This is the first plate of a rope-driven arm, between its foot and its first joint. One a machine, five a year.

Datum: the arm's axis and the plate's front face. On the front stands a hub ring, 30 to 54 mm in diameter, keyed by four 6 mm hardened pins on a 46 mm circle; 5 mm of each is yours. Behind is the foot, 104 mm across, with six M4 threads on a 66 mm circle. Round the foot lies a fixed support plate, with a 12 mm dowel 85 mm to the left that stands 6 mm proud.

Through the plate pass 24 ropes of 4 mm on an 84 mm circle, in six groups of four, 8 degrees apart; six leads, up to 3.5 mm wide, on an 87 mm circle; and a 10 mm harness in the middle.

The ropes press the hub on with up to 38 kN. Twist reaches 260 N m. A protective sleeve may be screwed on later. Outdoor use.

The hub presses in the middle while the support is near the rim, so the plate bends like a lid. For 38 kN on a 42 mm circle inside a 104 mm seat, the plate formula gives roughly 220 MPa at the edge of the central hole, with 16 mm thickness and no help from the foot. Rope holes weaken it further, so I take 7075-T6, milled from plate and anodised.

The outline is a half circle of 55 mm radius, carried on to 105 mm at the left. It so overlaps the support by 3 mm round the foot and reaches over the dowel. The dowel's hole is 12.5 mm, loose enough for the arm to come off.

The four pins take the twist: 260 / (4 × 0.023) = 2.8 kN each, or 94 MPa over 5 mm. Their holes are reamed for a press fit.

Ropes get 4.5 mm holes, leads 4 mm and the harness 25 mm. Six M3 threads near the rim wait for the sleeve. All holes are made in one set-up, so ropes and pins line up.

The part in build123d (millimetres):

```python
"""Base flange. Here z = 0 is the plate's back face; the front face, the brief's datum, lies at z = 16."""

import math
from functools import cache
from build123d import *

PITCH = {2.5: 0.45, 3: 0.5, 4: 0.7, 5: 0.8, 6: 1, 8: 1.25, 10: 1.5, 12: 1.75, 16: 1.5, 20: 1.5}  # M16 and M20 are fine threads
CORE = {2.5: 2.05, 3: 2.5, 4: 3.3, 5: 4.2, 6: 5, 8: 6.8, 10: 8.5, 12: 10.2, 16: 14.5, 20: 18.5}
CLEARANCE = {2.5: 2.9, 3: 3.4, 4: 4.5, 5: 5.5, 6: 6.6, 8: 9, 10: 11, 12: 13.5}
DRILL_POINT = 140
BORE_D = 25
DOWEL_L = 10
DOWEL_R = 23
DOWEL_HOLE_D = 5.98
ROPE_HOLE_D = 4.5
ROPE_R = 42
ROPE_OFFSETS = (-4, 4, -12, 12)
GROUPS = range(0, 360, 60)
EARS = (30, 150, 210, 330)
SIDES = (90, 270)
FLANGE_T, FLANGE_R, FLANGE_LEFT = 16, 55, -105  # the ropes press the arm onto it with up to 38 kN
RIM_SCREW_R, RIM_SCREW_THREAD = 51, 7  # six screws round the flange take a sleeve, when the arm wears one
SLEEVE_SCREW_R = 33
LEAD_R = 43.5
LEAD_HOLE_D = 4
LOCATOR_X = -85
LOCATOR_HOLE_D = 12.5


def sin(degrees):
    return math.sin(math.radians(degrees))


def cos(degrees):
    return math.cos(math.radians(degrees))


def clock(radius, angle):
    """A point at that angle from the top, toward +x."""
    return radius * sin(angle), radius * cos(angle)


def ring_of(place, radius, count, start=0):
    return [place * Pos(*clock(radius, start + 360 * k / count)) for k in range(count)]


def seen_from(place, spots):
    return [place.inverse() * s for s in spots]


def half_section(*points):
    """A sketch to revolve about z, from (radius, z) points."""
    with BuildSketch(Plane.XZ) as section:
        Polygon(*points, align=None)
    return section.sketch


@cache
def blind_hole(d, depth, core, core_depth):
    """The room of a tapped or reamed hole, with the drilled end under it."""
    tip = core_depth + core / 2 / math.tan(math.radians(DRILL_POINT / 2))
    with BuildPart() as room:
        revolve(half_section((0, 0), (d / 2, 0), (d / 2, -depth), (core / 2, -depth), (core / 2, -core_depth), (0, -tip)), Axis.Z)
    return room.part


def tapped(d, depth):
    add(blind_hole(d, depth, CORE[d], depth + 2 * PITCH[d]), mode=Mode.SUBTRACT)


def reamed(d, depth):
    add(blind_hole(d, depth, round(d) - 0.2, depth + 1), mode=Mode.SUBTRACT)


def clearance(d, depth=None):
    Hole(CLEARANCE[d] / 2, depth)


FLANGE = Pos(0, 0, -FLANGE_T)
SLEEVE_SPOTS, RIM_SCREWS = ring_of(FLANGE, SLEEVE_SCREW_R, 6, 30), ring_of(Pos(), RIM_SCREW_R, 6)
ROPE_HOLES = [clock(ROPE_R, g + a) for g in GROUPS for a in sorted(ROPE_OFFSETS)]
DOWEL_HOLES = [clock(DOWEL_R, a) for a in range(0, 360, 90)]
LEAD_HOLES = [clock(LEAD_R, a) for a in sorted(EARS + SIDES)]


def d_outline(radius, left):
    """A plate with a half-round end about the arm's axis."""
    with BuildSketch() as outline:
        Circle(radius)
        Rectangle(-left, 2 * radius, align=(Align.MAX, Align.CENTER))
    return outline.sketch


with BuildPart() as flange:
    extrude(d_outline(FLANGE_R, FLANGE_LEFT), FLANGE_T)
    for holes, d in (([(0, 0)], BORE_D), (ROPE_HOLES, ROPE_HOLE_D), (LEAD_HOLES, LEAD_HOLE_D), ([(LOCATOR_X, 0)], LOCATOR_HOLE_D)):
        with Locations(*holes):
            Hole(d / 2)
    with Locations(*seen_from(FLANGE, SLEEVE_SPOTS)):
        clearance(4)
    with Locations(*[(*at, FLANGE_T) for at in DOWEL_HOLES]):
        reamed(DOWEL_HOLE_D, DOWEL_L / 2)
    with Locations(*seen_from(FLANGE, RIM_SCREWS)):
        tapped(3, RIM_SCREW_THREAD)

result = flange.part
```
